Four motor controllers in a sealed housing share one battery supply. This bar is one pole of it. Positions are along the bar from its middle.

- Controllers: ring terminals with M3 screws at ±8.75 and ±26.25 mm; one more for a control board at 0.
- Feeds: two heavy cable lugs, 10 mm across, with M5 screws at ±17.5 mm. The screws reach 5 mm below the bar's top and mustn't touch what lies beneath.
- Mounting: M3 screws at ±37 mm into an earthed tray, through insulating collars of 4.4 mm diameter. An insulating strip, 2 mm thick, lies between bar and tray.
- The tray is 94 mm wide.
- Current: up to 150 A, limited by a fuse.
- Joints must stay good for years in closed, possibly damp air.
- 80 a year.

At 150 A the joints matter as much as the section, so the bar is copper, laser-cut from 6 mm plate, drilled and tapped in a jig, then tinned to keep the contact faces from tarnishing.

It measures 84 x 10 x 6 mm. The full section of 60 mm² carries 2.5 A/mm². At an M5 thread (10 - 5) x 6 = 30 mm² is left, so 5 A/mm² over a few millimetres, which the copper on either side cools.

The thickness also serves the threads. The M5 screws enter 5 mm and still end 1 mm above the underside. That lets me tap straight into the bar, with no nuts to hold underneath.

The end holes are 4.5 mm, for the insulating collars. At 10 mm the bar is just as wide as the lugs, which so bear over its full width. Its corners are rounded by 2 mm, to spare the wires.

CAD program (FreeCAD, mm):

```python
"""Bus bar."""

import FreeCAD as App
import Part
from FreeCAD import Vector

ESC_X = (-26.25, -8.75, 8.75, 26.25)
BUS_L = 84
BUS_W = 10
BUS_T = 6
BUS_SCREW_X = 37
FEED_X = 17.5
SIDES = (-1, 1)


def drilled(shape, places, d, depth):
    return shape.cut([Part.makeCylinder(d / 2, depth, p, Vector(0, 0, -1)) for p in places])


BUS_TERMINALS = (*ESC_X, 0)

bar = Part.makeBox(BUS_L, BUS_W, BUS_T, Vector(-BUS_L / 2, -BUS_W / 2, 0))
bar = bar.makeFillet(2, [e for e in bar.Edges if e.BoundBox.ZLength > BUS_T / 2])
bar = drilled(bar, [Vector(s * BUS_SCREW_X, 0, BUS_T) for s in SIDES], 4.5, BUS_T)  # for the shoulder washers
bar = drilled(bar, [Vector(x, 0, BUS_T) for x in BUS_TERMINALS], 3, BUS_T)
bar = drilled(bar, [Vector(s * FEED_X, 0, BUS_T) for s in SIDES], 5, BUS_T)

result = bar
Part.show(result)
```
